The low rear end of the robot needs a closing panel. Datum: floor on the robot's centreline, y sideways, z up. It spans z = 100 to 328.

Behind it stands a flat aluminium frame, 300 wide, with a window from y = −120 to 120 and z = 126 to 286. The frame has M4 threads on both sides at (97, 297), (135, 257), (135, 154) and (97, 114). At y = ±178 the two corner covers arrive on a slant from behind and are welded on; the three come off together. Two M22 ultrasonic sensors look straight back at z = 182, with nuts up to 30 mm across inside.

Technicians want to look at the motor drives without removing all this. Their inspection cover is a 114 × 106 plate with four M4 holes at 96 × 88, centred at z = 189. Rain and spray; 20 a year.

Everything here lies in one plane, so the panel is a flat laser-cut blank with no bends: 2 mm 5052, 372 wide and 228 high, powder coated after welding. It runs 8 mm past y = 178 on each side, which gives the slanting covers an edge to be welded to.

The sensors' nuts must pass the frame's window and stay clear of the inspection cover. At y = ±97 a 30 mm nut ends at 112, inside the 120 available, and the cover ends at 57. Their holes are 22.3.

The inspection opening is 84 × 68 with 8 mm corners. The cover then laps it by 15 mm at the sides and 19 above and below, room for a strip of sealing tape. It also leaves sound metal round the four clinch nuts, whose 5.4 holes sit at 96 × 88.

The eight frame screws get 5 mm holes, since both sides are welded assemblies and won't match exactly.

The part in CadQuery (millimetres):

```python
"""Rear panel."""

import cadquery as cq

SHEET = 2
LOOSE = {4: 5, 5: 6}  # clearance holes over welded parts
CLINCH = {3: (4.2, 6.3, 1.5), 4: (5.4, 7.9, 2), 5: (6.4, 8.7, 2), 6: (8.7, 11, 4)}  # clinch nuts: hole, body, height
PANEL_HOLE = 22.3
DECK_Z = 330
DECK_T = 2
SKIRT_Z = 100
RECESS_X = -400
RECESS_Y = 178
END_HOLES = ((97, 297), (135, 257), (135, 154), (97, 114))
SKIRT_HATCH_Z = 189
SKIRT_HATCH_HOLES = (96, 88)
SKIRT_WINDOW = (84, 68)
SONAR_Y = 97
SONAR_Z = 182
FRAME_TOP = DECK_Z - DECK_T
PM = (1, -1)

END_SCREWS = [(i * y, z) for y, z in END_HOLES for i in PM]
SKIRT_HATCH_SCREWS = [(i * SKIRT_HATCH_HOLES[0] / 2, SKIRT_HATCH_Z + j * SKIRT_HATCH_HOLES[1] / 2) for i in PM for j in PM]
SONARS = [(i * SONAR_Y, SONAR_Z) for i in PM]

window = (
    cq.Workplane("YZ", origin=(RECESS_X, 0, SKIRT_HATCH_Z))
    .rect(*SKIRT_WINDOW)
    .extrude(SHEET)
    .edges("|X")
    .fillet(8)
)

panel = (
    cq.Workplane("YZ", origin=(RECESS_X, 0, 0))
    .moveTo(0, (SKIRT_Z + FRAME_TOP) / 2)
    .rect(2 * RECESS_Y + 16, FRAME_TOP - SKIRT_Z)
    .pushPoints(END_SCREWS)
    .circle(LOOSE[4] / 2)
    .pushPoints(SKIRT_HATCH_SCREWS)
    .circle(CLINCH[4][0] / 2)
    .pushPoints(SONARS)
    .circle(PANEL_HOLE / 2)
    .extrude(SHEET)
    .cut(window)
)

result = panel
```
